A milling spindle needs a ring that turns with its shaft, holds the front bearings together and keeps coolant and chips away from them. Positions count rearward from the tool face.

- Shaft: 65 mm across up to 4 mm, thread M70x1.5 from 4 to 25, relief to 29, then ground to 70.01 mm.
- The ring presses on the first bearing's inner ring at 40 mm. That inner ring is 82.8 mm across; the standing outer parts begin just outside it.
- Standing bores round it, which it mustn't touch: 110.8 mm from 11 to 24, 96.8 from 24 to 30, 84.8 from 30 to 36, 100 from 36 to 40.
- Eight 1.2 mm air nozzles open into the largest bore at 20.5 mm.
- 14,000 rpm; 3 kN of cutting thrust passes from shaft to bearing through it. It mustn't work loose.
- Only its front can be reached for tightening, and it stays behind the tool face.
- 300 a year.

One piece serves as locknut, flinger and turning half of a labyrinth. I turn it from 42CrMo4, which easily bears the speed: at 110 mm across, the rim runs at 80.6 m/s, a hoop stress of about 7,850 × 80.6² = 51 MPa.

Steps of 110, 96 and 84 mm follow the standing bores with 0.4 mm of radial gap. Two grooves, 1.5 mm deep, run round the rim. The rear one lies under the nozzles and spreads their air round the gap.

A thread alone centres poorly, so behind it a ground pilot fits the shaft with 0.02 mm of play. The last 3 mm are only 80 mm across, to touch the bearing's inner ring and nothing else.

For locking, a 3 mm slit is cut from the bore outward and leaves 3 mm of rim. Six M6 set screws from the front spread it, which jams the thread on either side. The plain mouths of their holes, 6.6 mm across and 3 deep, first take a pin spanner.

CAD program (CadQuery, mm):

```python
"""Nose ring. Locknut of the front bearings, flinger and turning half of the labyrinth."""

from math import dist
import cadquery as cq

M6 = (6, 1)
SPIGOT = 0.01
FRONT_SEAT = 0.005
NOSE_RING_R = 55
NOSE_RING_Z = 1
STACK_Z = 40
INNER_LAND_R = 40
KEY_ANGLE = -15
NOSE_RING = ([(NOSE_RING_R, NOSE_RING_Z, 4), (NOSE_RING_R, 23, 0.3), (48, 23), (48, 29, 0.3), (42, 29), (42, 37, 0.3),
              (INNER_LAND_R, 37), (INNER_LAND_R, STACK_Z, 0.3)],
             [(36, NOSE_RING_Z, 0.3), (36, 4), (35, 4), (35, 24), (35 + FRONT_SEAT + SPIGOT, 24), (35 + FRONT_SEAT + SPIGOT, STACK_Z, 0.3)])
# grooves: floor, mouth, z, width
NOSE_RING_GROOVES = [(NOSE_RING_R - 1.5, NOSE_RING_R, z, 2) for z in (16, 19.5)]
NOSE_RING_SLIT = (52, 35, 11.5, 3)  # the set screws spread it and lock the thread


def chamfered(points):
    """The outline's corners; a point with a third number is chamfered by that size."""
    outline = []
    for k, (r, z, *size) in enumerate(points):
        if not size:
            outline.append((r, z))
            continue
        for r2, z2, *_ in (points[k - 1], points[(k + 1) % len(points)]):
            t = size[0] / dist((r, z), (r2, z2))
            outline.append((r + t * (r2 - r), z + t * (z2 - z)))
    return outline


points = NOSE_RING[0] + NOSE_RING[1][::-1]
part = cq.Workplane("XZ").polyline(chamfered(points)).close().revolve(360, (0, 0), (0, 1))

for floor, mouth, z, width in [*NOSE_RING_GROOVES, NOSE_RING_SLIT]:
    over = 0.1 if mouth > floor else -0.1
    ring = (
        cq.Workplane("XY", origin=(0, 0, z))
        .circle(max(floor, mouth + over))
        .circle(min(floor, mouth + over))
        .extrude(width)
    )
    part = part.cut(ring)

# locking screws: thread into the slit, then counterbore
for d, depth in ((M6[0], 11), (6.6, 3)):
    holes = (
        cq.Workplane("XY", origin=(0, 0, NOSE_RING_Z))
        .polarArray(43.5, KEY_ANGLE, 360, 6)
        .circle(d / 2)
        .extrude(depth)
    )
    part = part.cut(holes)

result = part
```
